Design the socket that joins a tiller to its steering shaft, so that the tiller can be taken off for service. The shaft ends in a plain tail, 30 mm in diameter and 48 mm long, with a 10 mm cross hole 28 mm above the socket's lower face. Around the lower end, a fixed sleeve with a 72 mm mouth and a 90 mm outside diameter rises 9 mm above that face and holds a rubber seal with a 55 mm lip, which must run on the socket. A 20 mm steel cam is to be welded on top, its 30 mm hole in line with the shaft. The operator's hands bring up to 66 N·m of steering torque and 238 N·m of bending.

Welding to the cam calls for mild steel, so the hub is turned and bored from S235 bar. It is 66 mm in diameter and 60 mm long.

The 30 mm bore goes right through. The shaft's tail fills the lower 48 mm, and the rest leaves a true bore at the top, where a mandrel can centre the cam for welding.

An M10 bolt through the 10.1 mm cross hole carries the torque: 66 N·m over 30 mm is 2.2 kN at each side, about 38 MPa in the thread. It comes out with two spanners.

For the first 14 mm the outside is turned down to 55 mm for the seal's lip, with a chamfer that leads the lip on. The full diameter starts 5 mm above the sleeve, so the two never rub.

CAD program (build123d, mm):

```python
"""Tiller hub."""

from build123d import *

TAIL_D = 30
TAIL_HOLE = 28
BOLT_FIT = 10.1
TILLER_HUB_D = 66
TILLER_HUB_L = 60
HUB_LAND, HUB_LAND_L = 55, 14  # the fixed sleeve's seal runs on it


def turned(*profile):
    """A solid of revolution about z from (radius, z) corners."""
    with BuildPart() as piece:
        with BuildSketch(Plane.XZ):
            Polygon(*profile, align=None)
        revolve(axis=Axis.Z)
    return piece.part


r, bore, land = TILLER_HUB_D / 2, TAIL_D / 2, HUB_LAND / 2
with BuildPart() as hub:
    add(turned((bore + 0.5, 0), (land - 0.5, 0), (land, 1.5), (land, HUB_LAND_L), (r - 1, HUB_LAND_L), (r, HUB_LAND_L + 1), (r, TILLER_HUB_L - 1), (r - 1, TILLER_HUB_L), (bore, TILLER_HUB_L), (bore, 0.5)))
    with Locations((0, 0, TAIL_HOLE)):
        Cylinder(BOLT_FIT / 2, TILLER_HUB_D, rotation=(90, 0, 0), mode=Mode.SUBTRACT)

result = hub.part
```
